- Holds a current profiler upright in a survey boat's well and carries the folding mast beside it. The profiler is released by hand.
- Datum: well axis on the deck face; x aft, y starboard, z up.
- Profiler: 51 mm body, 0.45 kg. The underside of its 56 mm head rests at z 37. Grip at least 50 N.
- Deck: M4 threads at (26, ±30) and (−6, 36).
- Cam lever: pulls on an M5 rod along y at x −55, z 15.5, with about 300 N. Cam seat and nut bear at y ±16.
- Mast legs: inner faces at y ±42. M5 pivots at x −15, z 13, with 1 mm washers; M4 lock screws at x 10, z 13.
- Outdoors, often wet. 120 a year.

One block has to bend, locate and carry threads on two sides. Sintered PA12 gives that shape without a mould and flexes without cracking. The bore is printed upright, so the jaws bend along the layers.

The bore is 51.3 mm free. Closing it onto 51 mm takes π × 0.3 = 0.9 mm at the slit; I make the slit 4 mm, so the ears don't meet before the body is gripped, even if the print comes out large. The aft screws hold both rear corners, so the port jaw bends mostly ahead of its screw, in the wall beside the bore, which is 15 mm at its thinnest. Only the starboard jaw is screwed down at the front, which leaves the port one free to close.

A 55 mm neck rises to z 37 as the head's seat and fixes the profiler's depth. The block is 82 mm wide, leaving room for the pivots' washers. Small pads stand out 1 mm at the lock screws, so that the legs are clamped on solid plastic. Deck screws sit in counterbores at z 22.

The part in build123d (millimetres):

```python
"""Clamp. Slit collar round the profiler, screwed down at three places; the port jaw is free to close, and the profiler's head sits on the neck."""

from build123d import *

RECESS_Z = 188
INSERT_D = 5
M4_CLEAR = 4.5
M5_CLEAR = 5.5
PROFILER_X = 260
HEAD_Z = 225
CLAMP_FRONT, CLAMP_AFT, CLAMP_W, CLAMP_H, CLAMP_BORE, SLIT = -42, 36, 82, 31, 51.3, 4
NECK_D, NECK_TOP = 55, HEAD_Z - RECESS_Z  # the profiler's head sits on the clamp's neck, which keeps its face off the ground
CLAMP_SCREWS = [(26, -30), (26, 30), (-6, 36)]  # the forward screw holds the fixed jaw down
CLAMP_SEAT = 22  # height of the screws' counterbores
EAR_X, EAR_HALF = -55, 16
PIVOT_X = 245
PIVOT_Z = 201
LEG_GAP = 1
LEG_Y = CLAMP_W / 2 + LEG_GAP
LOCK_X = 25
LOW = (Align.CENTER, Align.CENTER, Align.MIN)
HIGH = (Align.CENTER, Align.CENTER, Align.MAX)


def at(point, way=(0, 0, 1), across=None):
    """A place whose z axis points that way."""
    return Plane(origin=point, z_dir=way, x_dir=across).location


with BuildPart() as ears:
    with BuildSketch(Plane.XZ), Locations((EAR_X / 2 + CLAMP_FRONT / 2 + 4, CLAMP_H / 2)):
        SlotCenterToCenter(CLAMP_FRONT - EAR_X + 8, CLAMP_H - 3)
    extrude(amount=EAR_HALF, both=True)
    fillet(ears.faces().filter_by(Axis.Y).edges(), 3)
with BuildPart() as clamp:
    with BuildSketch() as outline:
        with Locations(((CLAMP_FRONT + CLAMP_AFT) / 2, 0)):
            Rectangle(CLAMP_AFT - CLAMP_FRONT, CLAMP_W)
        fillet(outline.vertices().group_by(Axis.X)[0], 12)
        fillet(outline.vertices().group_by(Axis.X)[-1], 3)
    extrude(amount=CLAMP_H)
    fillet(clamp.edges().group_by(Axis.Z)[-1], 1)
    add(ears.part)
    Cylinder(NECK_D / 2, NECK_TOP, align=LOW)
    with Locations((0, 0, NECK_TOP)):
        CounterSinkHole(CLAMP_BORE / 2, CLAMP_BORE / 2 + 0.5, counter_sink_angle=90)  # drawn at its free size; the knurled nut takes up 1.8 more, so that the shut cam grips
    with Locations(*[(x, y, CLAMP_H) for x, y in CLAMP_SCREWS]):
        CounterBoreHole(M4_CLEAR / 2, 3.75, CLAMP_H - CLAMP_SEAT)
    Box(-2 * EAR_X, SLIT, NECK_TOP, align=(Align.MAX, Align.CENTER, Align.MIN), mode=Mode.SUBTRACT)
    with Locations(at((EAR_X, 0, CLAMP_H / 2), (0, 1, 0))):
        Cylinder(M5_CLEAR / 2, 2 * EAR_HALF, mode=Mode.SUBTRACT)
    for s in (-1, 1):
        with Locations(at((PIVOT_X - PROFILER_X, s * CLAMP_W / 2, PIVOT_Z - RECESS_Z), (0, s, 0))):
            Cylinder(3, 10, align=HIGH, mode=Mode.SUBTRACT)  # M5 insert of the mast's pivot
        with Locations(at((PIVOT_X + LOCK_X - PROFILER_X, s * LEG_Y, PIVOT_Z - RECESS_Z), (0, s, 0))):
            Cylinder(6, 2 * LEG_GAP, align=HIGH)  # pad that the mast's leg is clamped on
            Cylinder(INSERT_D / 2, 10, align=HIGH, mode=Mode.SUBTRACT)

result = clamp.part
```
